A side-scan sonar's lead runs along the outside of an underwater vehicle and has to enter the dry hull. This part turns it through 90° and keeps the sea out, to 40 bar at proof. There is one on each side, 24 a year.

The hull has a milled flat with a 10 mm port; take the port's centre on that flat as datum. The flat runs from 16.5 mm aft to 33.5 mm forward. M3 threads in it lie at 9 mm aft and 8 mm forward, each 13.5 mm to both sides, and one at 26 mm forward on the centreline.

A bought socket faces aft, with its axis 13 mm above the flat and its face 16 mm aft of the port. It has an M12 x 1 thread 7 mm long, a face seal, and a body 21 mm across. The inner lead is 2.4 mm thick and passes the port in a 7 mm rubber bush.

Two drilled holes that meet make the bend. An 11 mm hole runs in from the aft face, tapped M12 x 1 for the socket, and a 7 mm hole comes up from the port. The long hole ends blind, with over 5 mm of metal before the front, so there is no plug to leak.

The body is 20 mm wide with a round top, which leaves 4 mm round the thread. It stands on a plate 49 x 34 x 4 mm that takes all five screws.

An O-ring groove in the underside, 14 mm inside and 1.6 mm deep for 2 mm cord, surrounds the port. The sea presses the part on to that seal with about 4 MPa x 154 mm² = 620 N at proof, so the screws only locate and preload it.

Each piece is milled from a block of 6061-T6 in three set-ups, which suits 24 a year.

The model, in build123d:

```python
"""Sonar elbow.

x runs forward from the port's centre. z runs outward from the hull's axis, so the flat lies at z = 98.5.
"""

import math
from typing import NamedTuple
from build123d import *

FORE = (1, 0, 0)
UP = (0, 0, 1)
DOWN = (0, 0, -1)
PORT = (0, 1, 0)
BASE = (Align.CENTER, Align.CENTER, Align.MIN)
ALONG_Z = Plane((0, 0, 0), x_dir=UP, z_dir=PORT)  # half sections of pieces that are turned about z
CLEARANCE = {3: 3.4, 4: 4.5, 5: 5.5, 8: 9, 10: 11, 24: 26}  # ISO 273 medium
GROOVE_WIDTH = {1: 1.4, 1.5: 2, 2: 2.7, 2.5: 3.4, 3.5: 4.8}  # ISO 3601 housings, by cord
SQUEEZED = 0.8  # groove depth over cord
DRILL_POINT = math.tan(math.radians(90 - 118 / 2))


class Arc(NamedTuple):
    """Between two corners of a contour: an arc that bulges away from the axis."""
    radius: float


class Drilled(NamedTuple):
    at: tuple
    along: tuple
    d: float
    depth: float  # of the full diameter
    tap: float = 0
    tap_depth: float = 0
    sink: float = 0
    reamed: bool = False


LEAD_BUSH_D = 7
LEAD_Z = 111.5
ELBOW_AFT = -16
ELBOW_NOSE = 12
ELBOW_FRONT = 33
ELBOW_W = 34
ELBOW_BODY_D = 20
ELBOW_FACE, ELBOW_PLATE, ELBOW_SCREWS = 98.5, 102.5, [*((x, y) for x in (-9, 8) for y in (-13.5, 13.5)), (26, 0)]
ELBOW_M = 12
ELBOW_PITCH = 1
ELBOW_RING_D = 14
ELBOW_CORD = 2
ELBOW_HOLES = [Drilled((0, 0, ELBOW_FACE), UP, LEAD_BUSH_D, LEAD_Z - ELBOW_FACE), Drilled((ELBOW_AFT, 0, LEAD_Z), FORE, ELBOW_M - ELBOW_PITCH, 19, ELBOW_M, 9)]


def contour(points, bore=False):
    """The corners (station, radius, radius of the arc that leads there) of a turned contour, with its chamfers drawn in."""
    marks, arc = [], 0
    for p in points:
        if isinstance(p, Arc):
            arc = p.radius
        else:
            marks.append((Vector(p[0], p[1] / 2), p[2] if len(p) > 2 else 0, arc))
            arc = 0
    face = Vector(0, 1 if bore else -1)
    line = []
    for k, (at, size, arc) in enumerate(marks):
        if size:
            ways = [(marks[n][0] - at).normalized() if 0 <= n < len(marks) else face for n in (k - 1, k + 1)]
            line += [((at + way * size).X, (at + way * size).Y, 0) for way in ways]
        else:
            line.append((at.X, at.Y, arc))
    return line


def half_section(outside, inside=(), plane=Plane.XY):
    """The half section of a turned piece; without a bore it is closed along the axis."""
    out, bore = contour(outside), contour(inside, bore=True) if inside else []
    start = [] if bore and bore[0][0] == out[0][0] else [(out[0][0], 0, 0)]
    rim = out + (bore[::-1] or [(out[-1][0], 0, 0)]) + start + out[:1]
    with BuildSketch(plane) as half:
        with BuildLine():
            for a, b in zip(rim, rim[1:]):
                if b[2]:
                    RadiusArc(a[:2], b[:2], b[2])
                elif math.dist(a[:2], b[:2]) > 1e-6:
                    Line(a[:2], b[:2])
        make_face()
    return half.sketch


def drill(holes):
    """Cuts holes as drills leave them, with their points, threads and countersinks."""
    cutters = []
    for hole in holes:
        mouth = [(-0.8, hole.sink + 1.6), ((hole.sink - hole.d) / 2, hole.d)] if hole.sink else [(-1, hole.tap or hole.d)]
        thread = [(hole.tap_depth, hole.tap), (hole.tap_depth, hole.d)] if hole.tap else []
        shape = half_section([*mouth, *thread, (hole.depth, hole.d), (hole.depth + hole.d / 2 * DRILL_POINT, 0)], plane=ALONG_Z)
        cutters.append(Plane(hole.at, z_dir=hole.along).location * Rot(0, 0, 30) * Solid.revolve(shape.face(), 360, Axis.Z))
    add(cutters, mode=Mode.SUBTRACT)


def rod(start, way, d, length, mode=Mode.ADD):
    """A round boss, or with Mode.SUBTRACT a flat-bottomed bore."""
    with Locations(Plane(start, z_dir=way)):
        Cylinder(d / 2, length, align=BASE, mode=mode)


def bore(start, way, d, length):
    rod(start, way, d, length, Mode.SUBTRACT)


def block(x, y, z, mode=Mode.ADD):
    """A box between two limits on each axis."""
    with Locations((sum(x) / 2, sum(y) / 2, sum(z) / 2)):
        Box(abs(x[1] - x[0]), abs(y[1] - y[0]), abs(z[1] - z[0]), mode=mode)


def both(size, middle=0):
    return middle - size / 2, middle + size / 2


with BuildPart() as elbow:
    with BuildSketch(Plane(((ELBOW_AFT + ELBOW_FRONT) / 2, 0, ELBOW_FACE))):
        RectangleRounded(ELBOW_FRONT - ELBOW_AFT, ELBOW_W, 3)
    extrude(amount=ELBOW_PLATE - ELBOW_FACE)
    block((ELBOW_AFT, ELBOW_NOSE), both(ELBOW_BODY_D), (ELBOW_PLATE, LEAD_Z))
    rod((ELBOW_AFT, 0, LEAD_Z), FORE, ELBOW_BODY_D, ELBOW_NOSE - ELBOW_AFT)
    with BuildSketch(Plane.XY.offset(ELBOW_FACE)):
        Circle(ELBOW_RING_D / 2 + GROOVE_WIDTH[ELBOW_CORD])
        Circle(ELBOW_RING_D / 2, mode=Mode.SUBTRACT)
    extrude(amount=SQUEEZED * ELBOW_CORD, mode=Mode.SUBTRACT)
    drill(ELBOW_HOLES)
    for x, y in ELBOW_SCREWS:
        bore((x, y, ELBOW_PLATE), DOWN, CLEARANCE[3], 5)

result = elbow.part
```
